Someone holding a sheet cradle level with one hand frees its two latches with the other. This part joins the latches and gives that hand something to press.

- Latches: 3 mm plates with inner faces 192 mm apart. The part is welded into both, on a line 33 mm above their common pivot axis.
- Turning both latches takes up to 3.5 N m about that axis, through 32 degrees. The hand force must stay under 60 N.
- Return springs hook over the part 90 mm either side of the middle, so it must run straight there.
- A sheet-metal flange ends 33 mm in front of that line and 13 mm above it. Fingers must clear it.
- Gloved hands; outdoor use.
- Yearly need: 4,000.

Welded in straight, a bar would have a lever of 33 mm and need 3.5/0.033 = 106 N. So the middle has to rise. A bow 41 mm high puts the hand 74 mm from the pivot axis, and the force falls to about 47 N. It also lifts the grip some 25 mm clear above the flange.

I bend it from 6.5 mm round S355 on a CNC wire bender. The ends stay straight for 14 mm, enough for latch and spring hook. The slopes rise at 55 degrees to a grip with 76 mm of straight. The bends at the ends have a centreline radius of 10 mm, so the inside is just over one diameter. Those at the grip have 25 mm, which is kinder to a hand.

At 60 N in the middle the rod sees at most 30 x 97 = 2.9 N m, or 108 MPa. It is 198 mm long, flush with the latches' outer faces, and powder coated with them.

CAD program (CadQuery, mm):

```python
"""Release handle."""

from math import cos, radians, sin, tan
import cadquery as cq

UPRIGHT_X = 85
ROD_D = 6.5  # diameter of the rod that the handle is bent from
RISER = 22
PLATE_T = 3
HANDLE_H, HANDLE_TOP, HANDLE_SLOPE, HANDLE_R, HANDLE_END_R = 41, 102, 55, 25, 10
HOOK_X = UPRIGHT_X + RISER / 2
HANDLE_X = HOOK_X + PLATE_T

slope = radians(HANDLE_SLOPE)
knee = HANDLE_TOP / 2 + HANDLE_H / tan(slope)

# distance from each corner to where its bend starts
end_t = HANDLE_END_R * tan(slope / 2)
top_t = HANDLE_R * tan(slope / 2)
end_x, end_z = knee - end_t * cos(slope), end_t * sin(slope)
top_x, top_z = HANDLE_TOP / 2 + top_t * cos(slope), HANDLE_H - top_t * sin(slope)

path = (
    cq.Workplane("XZ")
    .moveTo(-HANDLE_X, 0)
    .lineTo(-knee - end_t, 0)
    .tangentArcPoint((-end_x, end_z), relative=False)
    .lineTo(-top_x, top_z)
    .tangentArcPoint((-HANDLE_TOP / 2 + top_t, HANDLE_H), relative=False)
    .lineTo(HANDLE_TOP / 2 - top_t, HANDLE_H)
    .tangentArcPoint((top_x, top_z), relative=False)
    .lineTo(end_x, end_z)
    .tangentArcPoint((knee + end_t, 0), relative=False)
    .lineTo(HANDLE_X, 0)
    .wire()
)

handle = cq.Workplane("YZ", origin=(-HANDLE_X, 0, 0)).circle(ROD_D / 2).sweep(path)

result = handle
```
